- Limits the lean of a tall air cylinder that stands on a moving carriage. There is one each side of a central mast.
- Datum: x from the mast's axis, y forward from the carriage plate's face, to which the part is attached.
- Cylinder axis at x 232, y 184. The barrel is 93 square; its end caps are 95 square with 10 mm corners and must pass through from above.
- A 10 mm thick rib at x 305 supports the part from below, as far as y 130.
- The right-hand one also carries a 30 x 50 post at x 191.5, y 104.
- Load: 21 kg of cylinder, centre 1,200 up, at 8.5 m/s², presses 1.2 kN sideways at 180 up.
- Room: x 165 to 330. An air hose runs down just inside x 165.
- 80 a year.

A flat plate with a window does this job, so the part is laser cut from 12 mm S355, 150 wide and 275 deep, with no machining.

The window is 96 square with 10 mm corners. The 95 end cap passes with 0.5 each side, and the barrel then has 1.5. The steady therefore catches a leaning cylinder; the bolts at its foot still hold it upright.

The window sits 13 off the plate's middle, toward the mast. That leaves 40 mm on the outer side, in line with the rib, and 14 on the inner side. The inner strip is the weakest place: 1.2 kN spread over its 96 length gives about 37 MPa. Behind the window there is a solid area for the post's foot.

The plate has no top or bottom, so turned over it serves the other side.

The model, in CadQuery:

```python
"""Cylinder steady. The origin is the middle of one face, at x 245, y 137.5 from the brief's datum; here x runs away from the mast and y back toward the carriage plate."""

import cadquery as cq

ARM_FRONT = -440
STRIP_T = 12
GUIDE_35 = (34, 29, 55, 70, 112, 50, 12)
CARRIAGE = (640, 730, 15)
SEAT_DEPTH = 1
CARRIAGE_BACK = ARM_FRONT - STRIP_T - GUIDE_35[2] + SEAT_DEPTH
CARRIAGE_FRONT = CARRIAGE_BACK - CARRIAGE[2]
LEDGE = (150, 275, 20)
LEDGE_X = 245
COLLAR_T = 12
CYLINDER_X = 232
CYLINDER_Y = -705
CYLINDER = 95


def plate(w, h, t, r=3, x=0, y=0):
    return (
        cq.Workplane("XY")
        .box(w, h, t, centered=(True, True, False))
        .edges("|Z")
        .fillet(r)
        .translate((x, y, 0))
    )


LEDGE_AXIS = (CYLINDER_X - LEDGE_X, CYLINDER_Y - CARRIAGE_FRONT + LEDGE[1] / 2)

result = plate(*LEDGE[:2], COLLAR_T, 5).cut(
    plate(CYLINDER + 1, CYLINDER + 1, COLLAR_T, 10, *LEDGE_AXIS)
)
```
